This is the turning spindle of an optical stage with a 50.8 mm clear hole. Heights are from the table. It fits a bearing of 55 mm bore at z = 3 to 12, whose inner ring is Ø60.8 outside, and a ring nut of M54 x 0.75 below clamps it. It goes in from below through a Ø68.5 opening. On top it carries a gear of 57 mm bore, from z = 19.5 to 23.5, and a platform whose Ø53.98 spigot reaches down to z = 14.8. Eight M2.5 screws on Ø62 and a 2 mm dowel, 11.25° from one of them, join the three. It passes on 1 N m, a 100 N payload and 0.5 N m of tilt. Gear and platform must run true. Yearly need: 300.

Everything that turns is located from this part. Its bearing seat, shoulder, thread, gear seat and pilot are therefore turned in one chucking, from 6061-T6. The flange is drilled and tapped afterwards.

The Ø59.5 shoulder touches only the inner ring. Above it the flange widens to Ø67.5, which passes the Ø68.5 opening with 0.5 to spare and gives the screws 6.9 mm of metal to thread into.

The gear's pilot is Ø56.98, so the gear has 0.02 of play in which it can be trued. The pilot stops at z = 23, below the gear's top face, and the bore for the spigot ends at z = 13.8, 1 mm below it. The platform thus clamps the gear and never bottoms on the hub.

The thinnest wall is 1.05 mm, at the relief behind the thread. The bore is black anodised against stray light.

The part in CadQuery (millimetres):

```python
"""Hub."""

import math
import cadquery as cq

APERTURE = 50.8
EDGE = 0.3  # edge breaks and lead-ins
PLAY = 0.02  # comes off the shaft of each pilot and running fit
DRILL_POINT = 140
MAIN_BORE = 55
MAIN_W = 9
MAIN_Z = 3
MAIN_TOP = MAIN_Z + MAIN_W
INNER_SHOULDER_D = 59.5
UNDERSIDE = 0.3  # all that is fitted from below stays this far above the base
NUT_THREAD = 54
WORM_Z = 21.5
WHEEL_FACE = 4
WHEEL_Z = WORM_Z - WHEEL_FACE / 2
WHEEL_TOP = WHEEL_Z + WHEEL_FACE
SCREW_PCD, SCREWS, SCREW_START = 62, 8, 22.5
SEAM_LOW = 13.8
SPIGOT_D = 54
PIN_D = 2
DOWEL_ANGLE = 33.75
DOWEL_Z = 14.6
FLANGE_D, FLANGE_Z = 67.5, 12.6
COLLAR_D, COLLAR_TOP = 57, WHEEL_TOP - 0.5
HUB_RELIEF_D, HUB_RELIEF = 52.9, (2.9, 4.5)


def point_length(d):
    return d / 2 / math.tan(math.radians(DRILL_POINT / 2))


def turned(profile):
    """A round piece, from the (diameter, z) corners of its half section."""
    return (
        cq.Workplane("XZ")
        .polyline([(d / 2, z) for d, z in profile])
        .close()
        .revolve(360, (0, 0, 0), (0, 1, 0))
    )


def stepped_hole(*steps, point=False, lead_in=EDGE):
    """A hole with a lead-in, from (diameter, depth) steps; the last one may end in the drill's point."""
    profile, above = [(0, 0), (steps[0][0] + 2 * lead_in, 0)], lead_in
    for d, depth in steps:
        profile += [(d, -above), (d, -depth)]
        above = depth
    profile.append((0, -above - point * point_length(steps[-1][0])))
    return turned(profile).val()


def hub_profile():
    collar = COLLAR_D - PLAY
    return [(APERTURE + 2 * EDGE, UNDERSIDE), (NUT_THREAD - 1, UNDERSIDE), (NUT_THREAD, UNDERSIDE + 0.5), (NUT_THREAD, HUB_RELIEF[0]),
            (HUB_RELIEF_D, HUB_RELIEF[0]), (HUB_RELIEF_D, HUB_RELIEF[1]), (MAIN_BORE - 2 * EDGE, HUB_RELIEF[1]), (MAIN_BORE, HUB_RELIEF[1] + EDGE), (MAIN_BORE, MAIN_TOP),
            (INNER_SHOULDER_D, MAIN_TOP), (INNER_SHOULDER_D, FLANGE_Z), (FLANGE_D, FLANGE_Z), (FLANGE_D, WHEEL_Z), (collar, WHEEL_Z),
            (collar, COLLAR_TOP - EDGE), (collar - 2 * EDGE, COLLAR_TOP), (SPIGOT_D + 2 * EDGE, COLLAR_TOP), (SPIGOT_D, COLLAR_TOP - EDGE), (SPIGOT_D, SEAM_LOW),
            (APERTURE + 2 * EDGE, SEAM_LOW), (APERTURE, SEAM_LOW - EDGE), (APERTURE, UNDERSIDE + EDGE)]


screw_hole = stepped_hole((2.5, WHEEL_Z - FLANGE_Z), lead_in=0.1)
dowel_hole = stepped_hole((PIN_D, WHEEL_Z - DOWEL_Z), (PIN_D - 0.1, WHEEL_Z - DOWEL_Z + 0.6), point=True, lead_in=0.15)

wheel_seat = cq.Workplane("XY", origin=(0, 0, WHEEL_Z))
screw_holes = wheel_seat.polarArray(SCREW_PCD / 2, SCREW_START, 360, SCREWS).eachpoint(
    lambda loc: screw_hole.moved(loc), useLocalCoordinates=True
)
dowel_holes = wheel_seat.polarArray(SCREW_PCD / 2, DOWEL_ANGLE, 360, 1).eachpoint(
    lambda loc: dowel_hole.moved(loc), useLocalCoordinates=True
)

result = turned(hub_profile()).cut(screw_holes).cut(dowel_holes)
```
